Design the cover for the gap between two links of a robot arm. It keeps dust and splashes out (IP54) while one link turns against the other at up to 223°/s.

Measure from the turning link's rim, a flat, machined aluminium face from Ø113.6 to Ø119. The other link has a neck of Ø114 that begins 4.5 mm above this rim and ends at a shoulder at 10 mm. A rubber ring is stretched onto the neck above your part, fills the rest of it, and presses down with a small lip at Ø116.6 to Ø118.4.

Screw heads in the gap reach up to 4.3 mm. With the rubber ring off, a fitter must get a spanner to them from the side without parting the links. The cover should stay flush with the Ø119 outside. We need 9,000 a year.

The ring rubs dry on the link's rim at about 0.23 m/s, so it is moulded in acetal, which slides well without grease. It stays in one piece, because it goes over the neck before the links are joined.

Height is the main choice. It must reach past 4.5 mm to overlap the neck, yet lift clear of the screws. At 5.5 mm it overlaps the neck by 1 mm. With the rubber ring off it lifts 4.5 mm to the shoulder, which uncovers heads that reach 4.3 mm.

The bore is Ø114.6, so 0.3 mm all round keeps it free on the neck. The outside is Ø119, which leaves a 2.2 mm wall and a full landing for the rubber lip. Both faces are flat, since both seal. The bore opens and the outside narrows by 0.1 mm towards the rim, so the ring leaves its mould.

CAD program (build123d, mm):

```python
"""Large sliding ring."""

from math import cos, radians, sin
from types import SimpleNamespace
from build123d import *

MODULE_SIZES = dict(
    name=("Large", "Small"),
    barrel_d=(122, 78),
    port_d=(119, 76),
    port_z=(75, 56),
    port_x=(65.5, 46.5),
    arch_z=(38, 29),  # crown of the arched step in the barrel
    rim_z=(122.5, 88.5),  # middle of the slanted rim
    top_z=(158, 116),
    cap_round=(5, 2),
    neck_d=(114, 72.6),  # carries the sliding ring and the rubber ring
    spigot_d=(113, 72),
    coupling_pcd=(100, 63),
    coupling_screw=(4, 3),
    coupling_length=(14, 12),
    coupling_group=(6, 5),  # screws in each of the two groups
    coupling_step=(20, 30),
    keyhole_d=(8.6, 6.8),
    twist=(9, 12),
    port_hub_r=(17, 12),  # inner radii of the port's two ring ribs
    port_ring_r=(41, 25),
    port_floor_r=(58.9, 38),
    window_w=(16, 12),
    window_z=(106, 74),
    reducer=(25, 14),  # hat-type strain wave unit
    ratio=(121, 101),
    reducer_d=(110, 70),
    reducer_pcd=(102, 64),
    reducer_screw=(4, 3),
    reducer_count=(12, 8),
    reducer_length=(35, 25),
    output_pcd=(77, 44),
    output_count=(16, 8),
    output_length=(25, 16),
    ring_d=(85, 50),
    ring_z=(4, 3),
    ring_w=(10, 6.5),
    gear_d=(62, 36),
    race_d=(88, 53),
    race_w=(21, 13.5),
    brim_t=(3.5, 2.5),
    front_t=(4, 3),
    oring=((66, 1.5), (37, 1)),
    shaft_d=(25, 20),
    shaft_bore=(17, 12),
    bearing=(6805, 6804),
    bearing_d=(37, 32),
    stator_d=(88, 54),
    rotor_d=(50, 32),  # the rear bearing passes through the stator
    stack=(26, 15),
    winding=(7, 3.5),
    sleeve_t=(4, 3),
    rib_w=(7, 6),
    deck_z=(95.5, 61.5),  # seat of the rear plate
    room_d=(115, 72),
    rear_d=(112, 69),
    rear_pcd=(100, 61),
    rear_screw_angle=(45, 22.5),
    rear_length=(14, 12),
    clip_root_d=(23.9, 19),  # DIN 471
    shim_d=(35, 28),  # DIN 988
    brake_force=(155, 30),  # N on two dry bronze discs (friction 0.3): the joint slips at 170 and 22 N m, between rated and peak
    pin_r=(32, 25),  # brake pin
    guide_d=(10, 6),  # the large joints' pin runs in a hardened bush
    dowel_angles=((90, 270), (90, 230)),  # of the encoder plate
    post_r=(49, 30),
    cap_post=(18, 10),
    board_d=(106, 68),
    tube_d=(15, 10),
    tube_bearing=(6702, 6700),
    tube_bearing_d=(21, 15),
    hub_d=(32, 26),
    motor_watts=(700, 100),
    motor_amps=(12, 2),  # without end; 19 and 3.5 at peak torque
    motor_wire=("AWG16", "AWG22"),
    rated=(133, 13.5),  # N m
    peak=(207, 34),
    speed=(223, 237),  # degrees a second
)
SLIDING_W = 5.5
RING_PLAY = 0.3
RIM_SLANT = 15
REBATE = 2
RECESS = 5
FLANGE_BACK = 1
STATOR_LEDGE = 1.5
REAR_T = 6.5
BEARING_W = 7
REAR_SPIGOT = 3
SEAL_W = 4
SEAL_LAND = 2
CLIP_T = 1.2
CLIP_GAP = 0.9
SHIM_T = 0.5
WAVE_T = 2.5
DISC_T = 1.5
DISC_FLAT = 0.8
STAR_T = 2
PIN_ANGLE = 265
PIN_RELIEF_D = 8
SOLENOID_EARS = 19
READER_ANGLE = 205
READER_T = 7
READER_SCREWS = 15
READ_GAP = 0.5
PEG_SPAN = 7
MAGNET_H = 5.5
MAGNET_LIFT = 0.5
LOW_POST = 12
MID_POST = 15
POST_ANGLE = 60
PLATE_T = 2
BOARD_T = 1.6
NOTCH_DEPTH = 7
TUBE_WALL = 1
HUB_SCREWS = 6
TUBE_GAP = 2
TAB_BEND = 2


def polar(radius, angle):
    return radius * cos(radians(angle)), radius * sin(radians(angle))


def bolt_circle(pcd, count, start=0.0):
    return [polar(pcd / 2, start + 360 / count * k) for k in range(count)]


def module(column):
    """One size of module, with the stations that follow from its sizes."""
    m = SimpleNamespace(**{key: pair[column] for key, pair in MODULE_SIZES.items()})
    group = [90 + m.coupling_step * (k - (m.coupling_group - 1) / 2) for k in range(m.coupling_group)]
    m.coupling_angles = group + [a + 180 for a in group]
    m.coupling_holes = [polar(m.coupling_pcd / 2, a) for a in m.coupling_angles]
    m.coupling_thread = m.coupling_length - RECESS - FLANGE_BACK + 1.2
    m.reducer_holes = bolt_circle(m.reducer_pcd, m.reducer_count, 180 / m.reducer_count)
    m.housing_thread = m.reducer_screw + 4.5
    m.output_holes = bolt_circle(m.output_pcd, m.output_count, 180 / m.output_count)
    m.output_sink = m.reducer_screw + 0.2
    m.rear_holes = [polar(m.rear_pcd / 2, a + s * m.rear_screw_angle) for a in (0, 180) for s in (1, -1)]
    m.post_holes = bolt_circle(2 * m.post_r, 3, POST_ANGLE)
    m.hub_holes = bolt_circle(m.hub_d - 6.5, HUB_SCREWS, 30)
    m.pin_at = polar(m.pin_r, PIN_ANGLE)
    m.dowel_holes = [polar(m.post_r, a) for a in m.dowel_angles]
    m.pin_relief = m.pin_r + PIN_RELIEF_D / 2 > m.stator_d / 2 - STATOR_LEDGE
    m.magnet_seat_d, m.magnet_d, m.disc_flats = m.shaft_d - 2, m.shaft_d + 6, m.shaft_d - 2 * DISC_FLAT
    m.reader_r = m.magnet_d / 2 + READ_GAP + READER_T / 2
    m.solenoid_holes = [tuple(Vector(m.pin_r, s * SOLENOID_EARS / 2).rotate(Axis.Z, PIN_ANGLE))[:2] for s in (1, -1)]
    m.reader_holes = [tuple(Vector(m.reader_r, s * READER_SCREWS / 2).rotate(Axis.Z, READER_ANGLE))[:2] for s in (1, -1)]
    m.reader_pegs = [tuple(Vector(m.reader_r, s * PEG_SPAN / 2).rotate(Axis.Z, READER_ANGLE))[:2] for s in (1, -1)]
    m.oring_z = m.ring_z - 0.8 * m.oring[1]
    m.race_z = m.ring_z + m.ring_w
    m.brim_z = m.race_z + 1 + m.race_w
    m.front_z = m.brim_z + m.brim_t
    m.seat_z = m.front_z + m.front_t
    m.front_bearing_z = m.seat_z - 2.5
    m.seal_z = m.front_bearing_z - SEAL_LAND - SEAL_W
    m.stack_z = m.front_bearing_z + BEARING_W + 1 + m.winding
    m.ledge_z = m.stack_z + m.stack
    m.ledge_d = m.stator_d - 2 * STATOR_LEDGE
    m.rear_bearing_z = m.deck_z - REAR_SPIGOT
    m.rear_top = m.deck_z + REAR_T
    m.clip_z = m.rear_top + CLIP_GAP
    m.disc_z = m.clip_z + CLIP_T + SHIM_T + WAVE_T
    m.flats_z = m.disc_z - 1
    m.star_z = m.disc_z + DISC_T
    m.top_clip_z = m.star_z + STAR_T + DISC_T
    m.plate_z = m.rear_top + LOW_POST
    m.plate_top = m.plate_z + PLATE_T
    m.magnet_z = m.plate_top + MAGNET_LIFT
    m.shaft_top = m.magnet_z + MAGNET_H
    m.board_z = m.plate_top + MID_POST
    m.post_top = m.board_z + BOARD_T + m.cap_post
    m.tube_top, m.tube_bore = m.board_z - TUBE_GAP, m.tube_d - 2 * TUBE_WALL
    m.tab_r = m.board_d / 2 - NOTCH_DEPTH + PLATE_T
    m.tab_root = m.tab_r - PLATE_T - TAB_BEND
    m.nose_d, m.nose_flats, m.collar_d = m.shaft_d - 2, m.shaft_d - 4, m.shaft_d + 3
    m.rebate_d = m.barrel_d - 2 * REBATE
    m.port = Plane((m.port_x, 0, m.port_z), x_dir=(0, 0, 1), z_dir=(1, 0, 0))
    m.rim = Plane.XY.offset(m.rim_z).rotated((0, -RIM_SLANT, 0))
    return m


LARGE = module(0)


def broken(corners):
    """Radius and z of a turned outline given as (diameter, z) or (diameter, z, chamfer)."""
    spots, points = [Vector(c[0] / 2, c[1]) for c in corners], []
    for k, corner in enumerate(corners):
        sides = (spots[k - 1], spots[(k + 1) % len(spots)])
        points += [spots[k] + (side - spots[k]).normalized() * corner[2] for side in sides] if len(corner) > 2 else [spots[k]]
    return [(p.X, p.Y) for p in points]


def half_section(corners, plane=Plane.XY):
    """The sketch to revolve about the plane's z."""
    with BuildSketch(Plane(plane.origin, x_dir=plane.x_dir, z_dir=-plane.y_dir)) as section:
        Polygon(*broken(corners), align=None)
    return section.sketch


m = LARGE

height, bore = SLIDING_W, m.neck_d + 2 * RING_PLAY
with BuildPart() as part:
    revolve(half_section([(bore + 0.1, 0), (m.port_d - 0.1, 0), (m.port_d, height), (bore, height)]), Axis.Z)

result = part.part
```
